A racing quadcopter carries each motor at the end of an arm that a mechanic can replace alone. One design must serve all four corners.

Datum: the motor's axis, on the arm's top face.
- Motor foot: four M3 screws from below on a 16 mm circle, at 45 degrees to the arm. Their heads are 5.7 mm across and 1.65 mm high and mustn't stand below the arm.
- A 6 mm washer on the motor's axis must pass through from below.
- Root: two M3 bolts, 62.4 and 82.4 mm inboard, clamp the arm between flat plates.
- Three motor leads, 1.8 mm thick, lie side by side along the top.
- Load: 17 N upward at the motor. With 45 g there, the arm must ring above 150 Hz.
- The motor's bell is 28 mm across; the arm should meet a gate before it does.
- Daily crashes, dust; low mass matters.
- 4,000 a year.

Stiffness sets the thickness. At 6 mm thick and 6.5 mm wide, and held rigidly at its outer bolt, the arm rises 0.16 mm under 17 N and rings near 240 Hz with 45 g at its tip; 4 mm would give about 130 Hz and fail. 5 mm would give about 180 Hz, but only 160 Hz if the arm bends freely between its two bolts, which leaves little for the give of the plates; 6 mm then still gives 210 Hz. The width also carries the three leads, which take 5.6 mm at a 1.9 mm pitch.

The weakest section is at the outer bolt, where the 3.2 mm hole leaves 3.3 mm of metal. It sees 54 MPa, which 7075-T6 bears easily.

The motor pad is hollowed 3.5 mm deep from below. This sinks the screw heads and saves about 3 g. A 2.5 mm floor remains under the motor, with a 0.8 mm rim that leaves only 0.14 mm beside each head. A 7 mm hole passes the washer. The tip reaches 18.5 mm from the motor's axis, 4.5 mm past the bell.

The outline is milled from sheet and symmetrical about its length, so one arm fits every corner.

CAD program (build123d, mm):

```python
"""Arm. The origin lies on the motor's axis at the arm's underside, 6 mm below the brief's datum; the root points to -x."""

import math
from build123d import *

BASED = (Align.CENTER, Align.CENTER, Align.MIN)
CORNERS = [(-1, -1), (1, -1), (1, 1), (-1, 1)]  # the signs of x and y for the motor's four screws
WHEELBASE = 227
MOTOR_XY = WHEELBASE / 2 / math.sqrt(2)
POST_X, POST_Y = 14.3, 30.8  # the inner arm bolt, from the middle of the craft
ARM_L = math.hypot(MOTOR_XY - POST_X, MOTOR_XY - POST_Y)
BOLT_PITCH = 20
M3_CLEAR = 3.2
ARM_T = 6
ARM_W = 6.5
FOOT_PCD = 16  # motor foot: 4 x M3 on a 16 mm circle
SHAFT_WAY_D = 7
PAD_FLOOR, PAD_RIM = 2.5, 0.8  # the motor pad is hollowed from below, with room round the screws' heads


def mirrored_y(half):
    """A whole outline from its +y half, which runs from +x to -x."""
    return half + [(x, -y, r) for x, y, r in half[::-1] if y]


MOTOR_PAD = [(15, 1.5, 3.5), (12.4, 9.7, -3.5), (6.1, 6, 3.7), (0, 10.9, -3.5), (-6.1, 6, 3.7)]
ARM_OUTLINE = mirrored_y([*MOTOR_PAD, (-17.5, ARM_W / 2 + 7, -7), (-ARM_L, 0, ARM_W / 2)])
ARM_POCKET = [(x, y, r - PAD_RIM) for x, y, r in mirrored_y(MOTOR_PAD)]
FEET = [(sx * FOOT_PCD / 2 / math.sqrt(2), sy * FOOT_PCD / 2 / math.sqrt(2)) for sx, sy in CORNERS]
ARM_BOLTS = [(-ARM_L, 0), (BOLT_PITCH - ARM_L, 0)]


def tangents(arcs, grow=0):
    """For each arc of an outline, grown by so much: where it starts, its middle, where it ends, and its radius."""
    normals = []
    for (x0, y0, r0), (x1, y1, r1) in zip(arcs, arcs[1:] + arcs[:1]):
        normals.append(math.atan2(y1 - y0, x1 - x0) - math.acos((r0 - r1) / math.hypot(x1 - x0, y1 - y0)))
    spans = []
    for (x, y, r), start, end in zip(arcs, normals[-1:] + normals, normals):
        turn = (end - start) % math.tau if r > 0 else -((start - end) % math.tau)
        spans.append((*[(x + (r + grow) * math.cos(start + f * turn), y + (r + grow) * math.sin(start + f * turn)) for f in (0, 0.5, 1)], r + grow))
    return spans


def outline(arcs, grow=0):
    spans = tangents(arcs, grow)
    with BuildSketch() as sketch:
        with BuildLine():
            for span, following in zip(spans, spans[1:] + spans[:1]):
                ThreePointArc(*span[:3])
                Line(span[2], following[0])
        make_face()
    return sketch.sketch


def frame_plate(arcs, thickness, holes, windows=()):
    with BuildPart() as plate:
        with BuildSketch():
            add(outline(arcs))
            for window in windows:
                add(outline(window), mode=Mode.SUBTRACT)
            with Locations(*holes):
                Circle(M3_CLEAR / 2, mode=Mode.SUBTRACT)
        extrude(amount=thickness)
    return plate.part


with BuildPart() as arm:
    add(frame_plate(ARM_OUTLINE, ARM_T, ARM_BOLTS + FEET))
    Cylinder(SHAFT_WAY_D / 2, ARM_T, align=BASED, mode=Mode.SUBTRACT)
    extrude(outline(ARM_POCKET), amount=ARM_T - PAD_FLOOR, dir=(0, 0, 1), mode=Mode.SUBTRACT)

result = arm.part
```
